- Job: the fixed half of the folding joint in a drone's arm. Datum: x outward along the arm, z up, y toward the pivot.
- Inboard: an aluminium tube, 40 mm outside, that ends at x = −17.
- Pivot: a vertical M5 bolt at x = 0, y = 25. The moving half's ear, with its bush flanges, is 16 mm high there and has a 6 mm nose radius. Its outer corner, at x = 8, y = 31 with the arm open, swings at 10 mm from the bolt's axis. It swings 136 degrees.
- The moving half fills the side y > 0 from x = 0 outward, and is a full ring from x = 38.3.
- A locking sleeve slides on from outside. It seats on a 1:10 taper, 44 mm across at x = 8, on lands between x = 10.5 and 37.
- Leads with an 18 mm plug pass through the middle.
- Load: 150 N upward at x = 375.
- Wet, with pesticide spray. 800 a year.

Socket, bore and taper share one axis, so I turn them from aluminium 6061-T6 and then mill the collar with its ears, and the half round. The ears' corners, 31 mm out and 15 mm up, set the 69 mm blank.

The socket takes 48 mm of tube with 0.2 mm of play for adhesive, and four 3 mm rivets back up the bond. They sit at the sides, where vertical bending is nil. At the tube's end 150 N × 392 mm = 59 N m bends the 43 mm socket. On 1,843 mm³ that is 32 MPa.

Two ears, each 7 mm thick, leave a 16 mm slot for the moving ear, so the pivot bolt can pinch them on its flanges.

The tongue is half a tapered tube that reaches x = 38. Its 30 mm bore passes the plug and leaves about 5.5 mm of wall at the thin end, where the sleeve presses.

CAD program (build123d, mm):

```python
"""Hinge root."""

from build123d import *

TUBE_PLAY = 0.2
ROOT_D, SOCKET_D, SOCKET_START = 40, 43, -65
SOCKET_END = -17
RIVET_XS = (-56, -28)
RIVET_HOLE = 3.1
FOLD_Y = 25
PIVOT_D = 5.1
EAR_R, EAR_IN, EAR_OUT, LUG_BACK, LUG_FILLET = 6, 7, 15, -14, 7.5
FOLD_FLANGE_T = 1
FORK_HALF, FORK_FLOOR = EAR_IN + FOLD_FLANGE_T, -10.5  # the bolt pinches the ears on the flanges
HINGE_BLANK_D = 69
COLLAR_D, COLLAR_END = 46, 8
CONE_D = 44
CONE_SLOPE = 0.1
TONGUE_END = 38
LOCK_D = 40
ROOT_BORE = 30


def half_section(points, axis="Z"):
    """Half of a round piece's section, from (diameter, place along the axis) pairs."""
    return Face(Wire.make_polygon([(d / 2, 0, s) if axis == "Z" else (s, d / 2, 0) for d, s in points]))


SOCKET_BORE = ROOT_D + TUBE_PLAY


def on_cone(x):
    return CONE_D - CONE_SLOPE * (x - COLLAR_END), x


HINGE_ROOT_PROFILE = [(SOCKET_BORE + 1, SOCKET_START), (SOCKET_D - 0.6, SOCKET_START), (SOCKET_D, SOCKET_START + 0.3), (SOCKET_D, LUG_BACK), (HINGE_BLANK_D, LUG_BACK),
                      (HINGE_BLANK_D, COLLAR_END), on_cone(COLLAR_END), on_cone(TONGUE_END - 1), (LOCK_D - 1, TONGUE_END), (ROOT_BORE + 2, TONGUE_END), (ROOT_BORE, TONGUE_END - 1),
                      (ROOT_BORE, SOCKET_END), (SOCKET_BORE, SOCKET_END), (SOCKET_BORE, SOCKET_START + 0.5)]


def eared_circle(d, reach, half, radius):
    """A circle with a square ear toward +x, filleted where they meet."""
    with BuildSketch() as outline:
        Circle(d / 2)
        Rectangle(reach, 2 * half, align=(Align.MIN, Align.CENTER))
        fillet(outline.vertices().filter_by(lambda v: 0 < v.X < reach - 0.1 and abs(abs(v.Y) - half) < 0.01), radius)
    return outline.sketch


def hinge_root_outline():
    return eared_circle(COLLAR_D, FOLD_Y + EAR_R, EAR_OUT, LUG_FILLET)


with BuildPart() as root:
    revolve(half_section(HINGE_ROOT_PROFILE, "X"), Axis.X)
    extrude(Plane.YZ * hinge_root_outline(), -SOCKET_START, both=True, mode=Mode.INTERSECT)
    with BuildSketch():
        Rectangle(TONGUE_END, HINGE_BLANK_D, align=(Align.MIN, Align.MIN))
        with Locations((0, FOLD_Y)):
            Circle(EAR_R, mode=Mode.SUBTRACT)
    extrude(amount=COLLAR_D, both=True, mode=Mode.SUBTRACT)
    with Locations((FORK_FLOOR, 0, 0)):
        Box(TONGUE_END, HINGE_BLANK_D, 2 * FORK_HALF, align=(Align.MIN, Align.MIN, Align.CENTER), mode=Mode.SUBTRACT)
    with Locations((0, FOLD_Y, 0)):
        Hole(PIVOT_D / 2)
    with Locations(*[Pos(x, 0, 0) * Rot(90, 0, 0) for x in RIVET_XS]):
        Hole(RIVET_HOLE / 2)

result = root.part
```
